Behind the saddle's handwheel and behind the knee's crank, the operator needs a ring scale that he can set to zero and then lock. One turn moves the saddle 6 mm and the knee 3 mm. The same ring should serve both, reading 0.05 mm or finer, with lines at least 1.5 mm apart.

All distances are from the front face of a fixed flange, 84 mm across, with a mark on its rim. The turning hub has a collar 60 mm across from 1 to 4 mm, then a seat of 49.95 mm up to 18 mm. An M48 thread follows from 20 to 25 mm. Its nut, 60 mm across, does the locking and needs 4 mm of thread. A circle of 90 mm is free.

Wet hands and coolant are normal here. We use 400 a year.

The saddle sets the division: 6 mm / 0.05 mm = 120 lines. On the knee the same lines are worth 3 / 120 = 0.025 mm, so one ring does serve both. At 74 mm diameter they stand 74 x 3.14 / 120 = 1.94 mm apart.

The ring is 20 mm wide and reaches from 1 to 21 mm, which leaves the nut its 4 mm of thread. A recess of 61 mm, 3 mm deep, passes over the hub's collar. The step behind it rests on the collar's face, and the nut presses on the other end. As the ring ends 3 mm beyond the seat, the nut clamps the ring and not the hub. The 50 mm bore has 0.05 mm of play, so the loosened ring turns by hand.

The lines start at the rear edge, next to the fixed mark. Every fifth is 10 mm long and the others 6 mm, which leaves half the rim smooth for the fingers. I turn the ring from C45, engrave it, then chrome it against coolant.

The model, in FreeCAD:

```python
"""Dial. Set to zero by hand, and clamped against the hub's collar by the nut.

z = 0 is the ring's rear edge, 1 mm in front of the flange's face; z runs toward the nut.
"""

import FreeCAD as App
import Part
from FreeCAD import Vector

LEAD = 6
DIAL_STEP = 0.05  # from line to line on the dials; half of it on the knee's, which is the saddle's piece
DIAL_WIDE = 20


def turned(points):
    """A profile (radius, z) revolved about the Z axis."""
    corners = [Vector(r, 0, z) for r, z in points]
    face = Part.Face(Part.makePolygon(corners + corners[:1]))
    return face.revolve(Vector(0, 0, 0), Vector(0, 0, 1), 360)


def engraved_line(radius):
    """The section of a vee, 0.3 deep, in a round face."""
    return [(radius - 0.3, 0), (radius + 0.2, -0.5), (radius + 0.2, 0.5)]


def ticks(radius, z0, z1, angles):
    """Engraved lines on a round scale; each fifth is longer."""
    corners = [Vector(x, y, z0) for x, y in engraved_line(radius)]
    section = Part.Face(Part.makePolygon(corners + corners[:1]))
    lines = []
    for k, a in enumerate(angles):
        length = 0.6 * (z1 - z0) if k % 5 else z1 - z0
        line = section.extrude(Vector(0, 0, length))
        lines.append(line.rotated(Vector(0, 0, 0), Vector(0, 0, 1), a))
    return lines


def dial_angles(lead):
    count = round(lead / DIAL_STEP)
    return [360 * k / count for k in range(count)]


lead = LEAD

dial = turned([
    (61 / 2, 0),
    (74 / 2 - 0.5, 0),
    (74 / 2, 0.5),
    (74 / 2, DIAL_WIDE - 0.5),
    (74 / 2 - 0.5, DIAL_WIDE),
    (50 / 2 + 0.5, DIAL_WIDE),
    (50 / 2, DIAL_WIDE - 0.5),
    (50 / 2, 3 + 0.5),
    (50 / 2 + 0.5, 3),
    (61 / 2, 3),
])
dial = dial.cut(ticks(37, 0, 10, dial_angles(lead)))

result = dial
Part.show(result)
```
